- Covers the keys, lamps and display of a dry bath incubator, with no opening for spills.
- Datum: centre of the housing's recess floor, x right, y up the slope. The recess is 2.5 mm deep and 192.6 mm wide. Its top is at y = 49.8, with R16.3 corners. Below y = -7 each side follows R66.3 for 32°, then R10.3 for 54°, into a shallow arc.
- A 0.25 mm adhesive layer holds it, leaving about 21 mm free across each key.
- Switch caps stand 0.6 mm above the floor: 10 mm caps at (±70, 18) and (±70, -22); 6 mm caps at (±17.8, 34), (±35.6, 34), and in pairs at x = 0 and ±27.5, y = -14 and -29.
- Five lamps at y = 42.5 and a 79 x 16 mm display at (0, 13) must show.
- Switches: 2.6 N, 0.25 mm stroke. Gloved finger: 5 N at most.
- Wiped with 70% ethanol.
- Our shop forms film from 0.254 mm up.
- 1,000 a year.

The film must seal the keypad and still let a gloved finger work the switches. Clear PET shows lamps and display without a cut-out, stands ethanol and bends repeatedly without cracking. Bending stiffness grows with the cube of thickness, so I take the thinnest film the shop forms, 0.254 mm. I estimate about 4 N at the finger, to be tested.

A flat film would lie 0.6 - 0.25 = 0.35 mm below the cap tops, more than the switches' stroke. Pads raised 0.5 mm clear the caps by 0.15 mm instead.

There are eleven pads: four round, 12 mm across, and seven 27 x 12 mm. Three of the long ones stand upright, each over a pair of switches. The flat tops are 10.6 mm across, so a 10 mm cap fits with 0.3 mm a side.

The film is pressure-formed over a tool. The pads' sides lean 55° from upright, which stretches the film there by only about 22% (1 / cos 35°). It is then trimmed by router, 0.3 mm inside the recess.

CAD program (build123d, mm):

```python
"""Overlay. One unbroken clear film over keys, lamps and display. z = 0 is its underside, 0.25 mm above the recess floor."""

from build123d import *

SIDES = (-1, 1)
OVERLAY_WIDE, OVERLAY_HIGH, EMBOSS, EMBOSS_LEAN = 192, 99, 0.5, 55
FILM = 0.254  # 10 mil, the thinnest film our shop forms
OVERLAY_R, OVERLAY_WAIST, OVERLAY_SWEEP = 16, -7, [(66, 32), (10, 54)]  # radius and turn of each arc below the waist
KEY_D = 12
KEY_PITCH = 17.8
GROUP_Y = 32
GROUP_KEYS = [(i * KEY_PITCH, GROUP_Y) for i in (-2, -1, 1, 2)]
LONG_KEY, LONG_KEYS = 27, [(side * 70, y) for y in (18, -22) for side in SIDES]
ARROW_KEYS, ARROW_GAP = [(i * 27.5, -21.5) for i in (-1, 0, 1)], 7.5
KEY_PADS = [(LONG_KEYS, LONG_KEY, KEY_D), (GROUP_KEYS, KEY_D, KEY_D), (ARROW_KEYS, KEY_D, KEY_D + 2 * ARROW_GAP)]


def key_plan(grow=0):
    with BuildSketch() as plan:
        for places, wide, high in KEY_PADS:
            with Locations(places):
                SlotOverall(max(wide, high) + 2 * grow, KEY_D + 2 * grow, rotation=90 * (high > wide)) if wide != high else Circle(KEY_D / 2 + grow)
    return plan.sketch


def overlay_plan(grow=0):
    x, y, r = OVERLAY_WIDE / 2 + grow, OVERLAY_HIGH / 2 + grow, OVERLAY_R + grow
    with BuildSketch() as plan:
        with BuildLine():
            edge = Line((x, y - r), (x, OVERLAY_WAIST))
            for radius, turn in OVERLAY_SWEEP:
                edge = JernArc(edge @ 1, edge % 1, radius + grow, -turn)
            JernArc((x, y - r), (0, 1), r, 90)
            mirror(about=Plane.YZ)
            TangentArc(edge @ 1, (-(edge @ 1).X, (edge @ 1).Y), tangent=edge % 1)
            Line((x - r, y), (r - x, y))
        make_face()
    return plan.sketch


def key_pads():
    """What the forming tool raises from z = 0."""
    with BuildPart() as pads:
        extrude(key_plan(), EMBOSS, taper=EMBOSS_LEAN)
    return pads.part


with BuildPart() as overlay:
    extrude(overlay_plan(), FILM, dir=(0, 0, 1))
    add(Pos(0, 0, FILM) * key_pads())
    add(key_pads(), mode=Mode.SUBTRACT)

result = overlay.part
```
